Needed: 150 a year of the right-hand arm of a slide that runs up and down a 90 mm square column. It reaches back from a cross beam along the column's side, carries a guide key there, and takes a clamp lever.

Datum: the beam's back face, at the height of its middle screw.
- Beam: three M5 screws at heights -30, 0 and 30 mm, reaching 11 mm in, 7 mm outside the column's side face. Their holes in the beam are 6 mm wide, so that the arm can be set sideways.
- Column: its side face must stay 2 mm from the arm. Its grooves lie 24.5 and 69.5 mm back.
- Guide key, in the first groove: 80 mm long, flange 16 wide and 2.85 thick, M4 threads 56 mm apart about height 0. It needs 0.15 mm of play.
- Clamp lever: M8 stud into the second groove at height 18 mm, pulling 3 kN through a 20 mm pad.
- The head's overhang pulls the key forward with 70 N.

A flat plate of 6061, 82 x 82 x 10 mm, reaches from the beam past the clamp's groove. The thickness comes from the front edge: M5 threads in its middle keep 2.5 mm of metal on each side. They are 13 mm deep for 11 mm of screw.

The key lies in a seat 16.1 mm wide and 1 mm deep, milled over the full height. Seat and gap together give 3 mm for a 2.85 mm flange, which is the 0.15 mm of play. Tolerances could use that up, so the arm is set with a 0.15 mm feeler between flange and column before its M5 screws are tightened. The seat's sides hold the key against the 70 N, so its two M4 screws only clamp. Their heads sink into 5 mm counterbores on the outside, and 4 mm of plate remains under them.

The lever's stud passes a plain 9 mm hole. The rear corners, which a hand meets beside the lever, are rounded to 2 mm.

The part in build123d (millimetres):

```python
"""Right cheek."""

from dataclasses import dataclass, replace
from build123d import *

X = Vector(1, 0, 0)
Y = Vector(0, 1, 0)
ON_BASE = (Align.CENTER, Align.CENTER, Align.MIN)
SIDES = (-1, 1)
MODULE = 45
GROOVE_OFF = MODULE / 2
PROFILE_R = 2
SLIDE_GAP = 2
SLIDE_BACK = -MODULE - SLIDE_GAP
SLIDE_WALL = 5
CHEEK_T, CHEEK_L, CHEEK_H, CHEEK_Z = 10, 82, 82, 243
CHEEK_SCREWS_Z = (-30, 0, 30)
KEY_W = 16
KEY_SEAT = 1
KEY_PITCH = 56
KEY_SEAT_W = KEY_W + 0.1
LEVER_Z = 261
PITCH = {3: 0.5, 4: 0.7, 5: 0.8, 6: 1, 8: 1.25}
CLEAR = {3: 3.4, 4: 4.5, 5: 5.5, 6: 6.6, 8: 9}
TAP_DRILL = {3: 2.5, 4: 3.3, 5: 4.2, 6: 5, 8: 6.8}
LEAD_IN = 0.4


@dataclass(frozen=True)
class Bore:
    """A hole that starts at a face and runs into the piece."""

    at: Vector
    way: Vector
    d: float
    depth: float
    kind: str = "drill"  # drill, tap, fit (reamed or bored) or recess (milled)
    through: bool = True
    counterbore: tuple = ()  # diameter, depth
    countersink: float = 0

    @property
    def reamed(self):
        """Small fits are reamed, larger ones bored."""
        return self.kind == "fit" and self.d < (12 if self.through else 8)

    @property
    def turned_round(self):
        """The same hole, entered from its other end."""
        return replace(self, at=self.at + self.way * self.depth, way=-self.way)

    @property
    def drilled(self):
        """Depth of the core hole under a blind thread."""
        return self.depth + 2 * PITCH[self.d] if self.kind == "tap" else self.depth

    def seat(self, origin, lift=0):
        """The place of a screw in this hole, with its head on the face or in the counterbore."""
        down = self.counterbore[1] if self.counterbore else 0
        return facing(origin + self.at + self.way * (down - lift), -self.way)


def facing(at, z_dir, x_dir=None):
    return Location(Plane(origin=at, x_dir=x_dir, z_dir=z_dir))


def clear(at, way, size, depth, **more):
    return Bore(Vector(at), way, CLEAR[size], depth, **more)


def tapped(at, way, size, depth, through=False, **more):
    return Bore(Vector(at), way, size, depth, "tap", through, **more)


def cut_holes(*groups):
    """Cuts holes, with their counterbores, countersinks and lead-ins, into the part being built."""
    for hole in (hole for group in groups for hole in group):
        with Locations(facing(hole.at, hole.way)):
            Cylinder(hole.d / 2, hole.depth, align=ON_BASE, mode=Mode.SUBTRACT)
            if hole.kind == "tap" and not hole.through:
                Cylinder(TAP_DRILL[hole.d] / 2, hole.drilled, align=ON_BASE, mode=Mode.SUBTRACT)
            if hole.counterbore:
                Cylinder(hole.counterbore[0] / 2, hole.counterbore[1], align=ON_BASE, mode=Mode.SUBTRACT)
            if mouth := hole.countersink or (hole.d + 2 * LEAD_IN) * (hole.kind == "fit"):
                Cone(mouth / 2, hole.d / 2, (mouth - hole.d) / 2, align=ON_BASE, mode=Mode.SUBTRACT)


CHEEK_KEY_X = -GROOVE_OFF - SLIDE_BACK


def cheek_holes(side):
    outer, inward = side * CHEEK_T, Y * -side
    return {
        "key": [clear((CHEEK_KEY_X, outer, end * KEY_PITCH / 2), inward, 4, CHEEK_T, counterbore=(8, SLIDE_WALL)) for end in SIDES],
        "lever": [clear((GROOVE_OFF - SLIDE_BACK, outer, LEVER_Z - CHEEK_Z), inward, 8, CHEEK_T)],
        "edge": [tapped((0, outer / 2, z), X, 5, 13) for z in CHEEK_SCREWS_Z],
    }


def cheek_outline():
    with BuildSketch() as sketch:
        Rectangle(CHEEK_L, CHEEK_H, align=(Align.MIN, Align.CENTER))
        fillet(sketch.vertices().group_by(Axis.X)[-1], PROFILE_R)
    return sketch.sketch


side = -1

with BuildPart() as part:
    extrude(Plane.XZ * cheek_outline(), CHEEK_T, dir=Y * side)
    with Locations((CHEEK_KEY_X, 0, 0)):
        Box(KEY_SEAT_W, 2 * KEY_SEAT, CHEEK_H, mode=Mode.SUBTRACT)
    cut_holes(*cheek_holes(side).values())

result = part.part
```
